Design the removable nose of a lancing pen. Its front face rests on the skin and is the datum. A 0.36 mm needle comes out on the axis, straying up to 0.2 mm. Behind it, at full travel, the lancet's cone is 1 mm across at 0.7 mm from the datum and 3 mm across at 1.9 mm, where ribs 6 mm across begin. The jaws that hold the lancet spread to 7.5 mm and come as far forward as 8.9 mm. The nose screws onto a male M9 × 0.5 thread that starts at 26 mm, and locks against a ring face at 31 mm. It must work up to three turns out with six turns still engaged. The user has to see the skin at the needle. The face may be pressed with 80 N. Outside diameter is at most 12 mm, gold-coloured, wiped with alcohol; 100,000 a year.

The tip is turned from brass C360 and gold plated, since it needs a fine thread and thin walls. It is 31 mm long and tapers from 10 to 8.6 mm.

The needle hole is 2.6 mm, wide enough for the lancet's cone, which is 1.5 mm across where it enters the 1 mm thick nose. The bore widens from 7.8 to 8.5 mm and is 8.2 mm where the jaws stop. The female thread is 6 mm long with 5 mm engaged, so three turns out leave 3.5 mm, or seven turns.

For the view, a cutter of 6 mm radius scoops both sides over the first 6.3 mm. A bridge 4.6 mm wide remains across the nose. Beside the hole 2.0 mm of it is left. With 80 N spread over a 7.8 mm span and hinged ends, the stress is 78 N·mm / 0.33 mm³ = 234 MPa, below the roughly 300 MPa at which drawn brass yields.

The part in FreeCAD (millimetres):

```python
"""Tip."""

import FreeCAD as App
import Part
from FreeCAD import Vector

BODY_D = 10
TIP_L, NOSE_D, NOSE_T, NOSE_R, HOLE_D = 31, 8.6, 1, 0.4, 2.6
CONE_L, CONE_D, BLEND_L = 26.8, 9.8, 0.6
NOSE_W, WINDOW_R, WINDOW_X = 4.6, 6, 1.7
PITCH = 0.5
FRONT_M = 9
TIP_BORE_D = 7.8
TIP_BORE_X = 14
TIP_THREAD_L = 6
TIP_OUTSIDE = [(0, NOSE_D), (CONE_L, CONE_D), (CONE_L + BLEND_L, BODY_D), (TIP_L, BODY_D)]
TIP_INSIDE = [(0, HOLE_D), (NOSE_T, HOLE_D), (NOSE_T, TIP_BORE_D), (TIP_BORE_X, FRONT_M - PITCH),
              (TIP_L - TIP_THREAD_L, FRONT_M - PITCH), (TIP_L - TIP_THREAD_L, FRONT_M), (TIP_L, FRONT_M)]


def half_section(*rows):
    """The area between the axis and an outline, to be revolved."""
    points = [(rows[0][0], 0), *[(x, d / 2) for x, d in rows], (rows[-1][0], 0)]
    return Part.Face(Part.makePolygon([Vector(x, y, 0) for x, y in points + points[:1]]))


outside = half_section(*TIP_OUTSIDE).revolve(Vector(0, 0, 0), Vector(1, 0, 0), 360)
outside = outside.makeFillet(NOSE_R, [e for e in outside.Edges if e.BoundBox.XMax < NOSE_R])
inside = half_section(*TIP_INSIDE).revolve(Vector(0, 0, 0), Vector(1, 0, 0), 360)

# two scoops open the windows
scoops = []
for side in (1, -1):
    y = side * (NOSE_W / 2 + WINDOW_R)
    low = Vector(WINDOW_X, y - WINDOW_R, -BODY_D)
    high = Vector(WINDOW_X, y + WINDOW_R, -BODY_D)
    back = Vector(-2 * WINDOW_R, 0, 0)
    end = Part.Arc(low, Vector(WINDOW_X + WINDOW_R, y, -BODY_D), high).toShape()
    sides = Part.makePolygon([high, high + back, low + back, low])
    outline = Part.Wire([end, *sides.Edges])
    scoops.append(Part.Face(outline).extrude(Vector(0, 0, 2 * BODY_D)))

result = outside.cut(inside).cut(scoops)
Part.show(result)
```
